- Covers the flat front of a small camera housing and gives it an even, dark face round the lens.
- Datum: centre of that face, seen from the front with x to the right as drawn and y up.
- Face: ABS, 21.6 x 15.8 mm with small rounded corners. The lower corner at -x is cut off, by 4.8 mm along x and 5.6 mm along y.
- Lens barrel: 5.0 mm across, at x = -4.6, y = -1.8. It stands 0.2 mm proud of the face and sees 108°, so nothing may rise noticeably in front of it.
- No load but fingers and wiping.
- Number: 100,000 a year.

With the barrel only 0.2 mm proud, a moulded plate of normal thickness would stand in front of the lens and could shade its wide view. A film does not. I use self-adhesive PET 0.25 mm thick, which ends 0.05 mm above the barrel.

PET film takes wiping, and one stroke of a steel-rule die cuts outline and hole together, so they stay true to each other within about 0.25 mm.

The outline follows the face, with its cut corner, and measures 20.8 x 15.0 mm. That leaves a border of about 0.4 mm. The hole is 5.8 mm, which gives the barrel 0.4 mm all round. The film is stuck on before the camera goes in, and the cut corner shows which way up it goes.

Border and gap have to be that wide. The die's 0.25 mm and about 0.1 mm for placing the film in a jig add up to 0.35 mm. With only 0.1 mm at both, an edge could hang over by 0.25 mm, where a finger could lift it, and the film could stand as far in the barrel's way.

The model, in OpenSCAD:

```openscad
// Faceplate.

$fn = 96;

FACE_W = 21.8;
FACE_H = 16;
FACE_CUT = [4.8, 5.6];
FACE_T = 0.25;
FACE_MARGIN = 0.5;  // the face's draft takes 0.1 of it, and 0.4 is left as border
LENS_X = -4.6;
LENS_Y = -1.8;
LENS_D = 5;
eps = 0.01;

w = FACE_W / 2;
h = FACE_H / 2;

// corners [x, y, radius], counterclockwise
face_plan = [
    [-w + FACE_CUT[0], -h, 0.8],
    [w, -h, 1.2],
    [w, h, 1.2],
    [-w, h, 1.2],
    [-w, -h + FACE_CUT[1], 0.8]
];

function xy(p) = [p[0], p[1]];

// Unit normal to the left of the line from a to b.
function normal(a, b) = [a[1] - b[1], b[0] - a[0]] / norm(b - a);

// Centre of the arc of radius r that rounds corner b between a and c.
function bend_centre(a, b, c, r) =
    let (m = normal(a, b), n = normal(b, c))
    b + r * (m + n) / (1 + m * n);

// The convex area within corners [x, y, radius], moved in by inset.
module outline(corners, inset = 0) {
    count = len(corners);
    hull()
        for (k = [0 : count - 1]) {
            a = xy(corners[(k + count - 1) % count]);
            b = xy(corners[k]);
            c = xy(corners[(k + 1) % count]);
            radius = corners[k][2];
            translate(bend_centre(a, b, c, radius))
                circle(r = radius - inset);
        }
}

difference() {
    linear_extrude(height = FACE_T)
        outline(face_plan, inset = FACE_MARGIN);
    translate([LENS_X, LENS_Y, -eps])
        cylinder(r = LENS_D / 2 + 0.4, h = FACE_T + 2 * eps);  // die and placing can be 0.35 out
}
```
